This part grips the threaded spindle of a quick-set compass and lets go when a button is pressed. It slides in a bore that crosses the spindle at right angles; measure everything from the crossing point.

The bore is 3.8 mm in diameter from 0.2 to 3.4 mm behind the spindle's axis, then 4.4 mm. The room behind ends at 7.1 mm. The spindle is M3 × 0.5, right-hand. A stop 3.5 mm across on its outer end comes within 1 mm of the bore's axis.

A 1 mm pin, square to both axes, lies 4.9 mm behind the spindle and 0.7 mm outward. The button carries it 1.8 mm inward; a spring returns it with about 3 N. Allow for some wear.

Drawing puts 18 N along the spindle, misuse up to 80 N. The smallest cutter is 0.8 mm. Yearly need: 300,000.

The thread flanks push the nut off with 18 × tan 30° = 10 N, more than the 3 N spring could hold directly. The pin therefore runs in a slot slanted at 27°, which wedges the nut in and also draws it out, by 1.8 × tan 27° = 0.92 mm. Holding 80 N depends on friction and must be tested.

The nose starts 0.4 mm behind the spindle's axis, so the thread covers less than half the circle and can lift off. Withdrawn, it clears the crests by about 0.26 mm. The slot has 0.4 mm of stroke to spare for wear, and the body's step stays 0.2 mm clear of the bore's.

Nose and body are 3.77 and 4.37 mm in diameter, a 0.03 mm sliding fit. The outer side is relieved to 4.2 mm across for the spindle's stop. Free-cutting brass suits the work: turn, cross-drill, tap as a whole hole, and mill the 1.05 mm slot.

CAD program (CadQuery, mm):

```python
"""Right half nut."""

from math import cos, radians, tan
import cadquery as cq

SLIDE_PLAY = 0.03
SPINDLE_D = 3
STROKE, TAKE_UP, RAMP = 1.8, 0.4, 27  # the wedge has TAKE_UP to spare for play and wear
PIN_D = 1
PIN_Y = 4.9
PIN_PLAY = 0.05
SWIVEL_BORE = 4.4
NOSE_BORE = 3.8
NOSE_TO = 3.6
NOSE_AT = 0.4
STEP_X = 0.9
STEP_D = 4.2
HALF_NUT_TAIL = 6.1
HALF_NUT_D = SWIVEL_BORE - SLIDE_PLAY
NOSE_D = NOSE_BORE - SLIDE_PLAY
PIN_X = (STROKE - TAKE_UP) / 2
CAM = (0, PIN_Y - PIN_X * tan(radians(RAMP)))  # middle of the slanted slot in a half nut
CAM_L, CAM_W = (STROKE + TAKE_UP) / cos(radians(RAMP)), PIN_D + PIN_PLAY

# A plunger along y with a threaded nose, stepped for the spindle's stop. The cam pin in its slanted slot wedges it in and draws it out
nose = cq.Workplane("XZ", origin=(0, NOSE_AT, 0)).circle(NOSE_D / 2).extrude(NOSE_AT - HALF_NUT_TAIL)
body = cq.Workplane("XZ", origin=(0, NOSE_TO, 0)).circle(HALF_NUT_D / 2).extrude(NOSE_TO - HALF_NUT_TAIL)
spindle = cq.Workplane("YZ").circle(SPINDLE_D / 2).extrude(HALF_NUT_D, both=True)
step = cq.Workplane("YZ", origin=(STEP_X, 0, 0)).circle(STEP_D / 2).extrude(HALF_NUT_D)
slot = cq.Workplane("XY").center(*CAM).slot2D(CAM_L + CAM_W, CAM_W, RAMP).extrude(HALF_NUT_D, both=True)

result = nose.union(body).cut(spindle).cut(step).cut(slot)
```
